Please draw the end cap for a clear camera tube on an underwater vehicle, good for 1.0 MPa. One design closes both ends of three tubes, so 72 a year.

Depth counts from the side plate's inner face, toward the tube.

- The plate is 10 mm thick. Its seat is 30.3 × 34.3 mm with 10.15 mm corners, and must keep the camera's aim. Four M5 rods stand round it on a 52 mm square. At two of the three tubes the seat is open to the plate's edge on one 30.3 mm side, and there the rods must keep the cap from sliding out.
- The tube begins at 5 mm: 63.5 mm outside, bored to 55 mm for 15 mm. Two 51 × 2 mm O-rings seal in that bore.
- An M10 cable gland or plug, with 10 mm of thread, screws in from outside on the axis. Its hexagon is 16 mm across flats, and the cable's cores go on inside.
- The camera's carrier is a bent sheet that stands on the cap at 19 mm, with M3 screws 14 mm either side of the axis and 3 mm above it. The lamps' heat leaves that way.

The O-rings grip hard, so give the fitters something to pull on.

Aim comes from a boss of 30 × 34 mm that fills the plate's seat with 0.3 mm of play, flush with the outside. The cap is turned from 6061-T6, and the boss is then milled.

The rods' inner sides lie 34.3 mm from the axis, so a 68 mm flange just nests between them, and can't slide out of an open seat. It is 5 mm thick and holds the tube off the plate. The 54.8 mm spigot has two grooves with a 51.8 mm root, which squeeze the O-rings by 20% in the tube's bore.

Pockets lighten the spigot, but a 14 mm rib stays across it. The carrier screws to this rib, which leads the lamps' heat into the water, and the cores' 8.5 mm bore runs through it. The M10 thread is 13 mm deep, enough for the gland.

Two M3 threads in the boss, clear of the gland's hexagon, take screws for pulling the cap. They are blind, so they can't leak.

CAD program (FreeCAD, mm):

```python
"""Pod cap."""

import FreeCAD as App
import Part
from FreeCAD import Vector

PITCH = {2: 0.4, 3: 0.5, 4: 0.7, 5: 0.8, 10: 1.5, 16: 2}
LEAD_IN = 0.5
PLATE_T = 10
KEY_LONG = 34
KEY_WIDE = 30
KEY_R = 10
POD_FLANGE = 5
POD_FLANGE_D = 68  # it nests between the four tie rods, which keep a pod in its open seat
POD_SPIGOT_D, POD_SPIGOT_L, POD_RING_D, POD_RING_W, POD_RINGS = 54.8, 14, 51.8, 2.65, (2.5, 8)  # grooves for 51 x 2 O-rings
POD_POCKET_D, POD_POCKET_L, POD_POCKET_R, POD_RIB = 47, 15, 3.5, (-6.5, 7.5)  # the rib carries the sled and its heat
POD_PORT_THREAD = 13
PULLER_HOLES, PULLER_THREAD = [(4.5, 13.5), (-4.5, -13.5)], 7  # a cap is drawn by these
SLED_HOLES = [(-14, 3), (14, 3)]
SLED_THREAD = 7


def turned(points):
    """A round piece about Z, from half its section as (diameter, z)."""
    corners = [Vector(d / 2, 0, z) for d, z in points]
    section = Part.Face(Part.makePolygon(corners + corners[:1]))
    return section.revolve(Vector(0, 0, 0), Vector(0, 0, 1), 360)


def groove(root, outside, start, width):
    return turned([(root, start), (outside + 1, start), (outside + 1, start + width), (root, start + width)])


def tapped_hole(d, thread):
    """A blind hole down from z = 0: the thread, and three pitches of tap drill with its point below it."""
    core, depth = d - PITCH[d], thread + 3 * PITCH[d]
    return turned([(0, 0), (d, 0), (d, -thread), (core, -thread), (core, -depth), (0, -depth - 0.3 * core)])


POD_CAP_END, POD_PORT_DRILL = POD_FLANGE + POD_SPIGOT_L, 10 - PITCH[10]
POD_CAP_RIM = [(POD_FLANGE_D - 2 * LEAD_IN, 0), (POD_FLANGE_D, LEAD_IN)]
POD_CAP_PLUG = [(POD_FLANGE_D, POD_FLANGE - 0.3), (POD_FLANGE_D - 0.6, POD_FLANGE), (POD_SPIGOT_D, POD_FLANGE), (POD_SPIGOT_D, POD_CAP_END - 1), (POD_SPIGOT_D - 1.2, POD_CAP_END)]
POD_GROOVES = [(POD_RING_D, POD_SPIGOT_D, POD_FLANGE + z, POD_RING_W) for z in POD_RINGS]


def key():
    """The rounded key below the flange, with a lead-in around its end."""
    block = Part.makeBox(KEY_WIDE, KEY_LONG, PLATE_T, Vector(-KEY_WIDE / 2, -KEY_LONG / 2, -PLATE_T))
    block = block.makeFillet(KEY_R, [e for e in block.Edges if abs(e.CenterOfMass.z + PLATE_T / 2) < 0.001])
    return block.makeChamfer(LEAD_IN, [e for e in block.Edges if abs(e.CenterOfMass.z + PLATE_T) < 0.001])


def pod_pocket(chord, side):
    """The part of a round pocket above (side 1) or below (side -1) a chord, with rounded corners."""
    floor = POD_CAP_END - POD_POCKET_L
    pocket = Part.makeCylinder(POD_POCKET_D / 2, POD_POCKET_L, Vector(0, 0, floor))
    low = chord if side > 0 else chord - POD_POCKET_D
    pocket = pocket.common(Part.makeBox(2 * POD_POCKET_D, POD_POCKET_D, POD_POCKET_L, Vector(-POD_POCKET_D, low, floor)))
    corners = [e for e in pocket.Edges if abs(e.CenterOfMass.y - chord) < 0.001 and abs(e.CenterOfMass.x) > 1]
    return pocket.makeFillet(POD_POCKET_R, corners)


cap = turned([(0, 0), *POD_CAP_RIM, *POD_CAP_PLUG, (0, POD_CAP_END)])
cap = cap.fuse(key()).removeSplitter()

cuts = [
    Part.makeCylinder(5, POD_PORT_THREAD, Vector(0, 0, -PLATE_T)),
    Part.makeCylinder(POD_PORT_DRILL / 2, PLATE_T + POD_CAP_END, Vector(0, 0, -PLATE_T)),
]
for sizes in POD_GROOVES:
    cuts.append(groove(*sizes))
for chord, side in zip(POD_RIB, (-1, 1)):
    cuts.append(pod_pocket(chord, side))
for u, v in SLED_HOLES:
    cuts.append(tapped_hole(3, SLED_THREAD).translated(Vector(u, v, POD_CAP_END)))
for u, v in PULLER_HOLES:
    hole = tapped_hole(3, PULLER_THREAD)
    hole.Placement = App.Placement(Vector(u, v, -PLATE_T), App.Rotation(Vector(1, 0, 0), 180))
    cuts.append(hole)
for tool in cuts:
    cap = cap.cut(tool)

result = cap.removeSplitter()
Part.show(result)
```
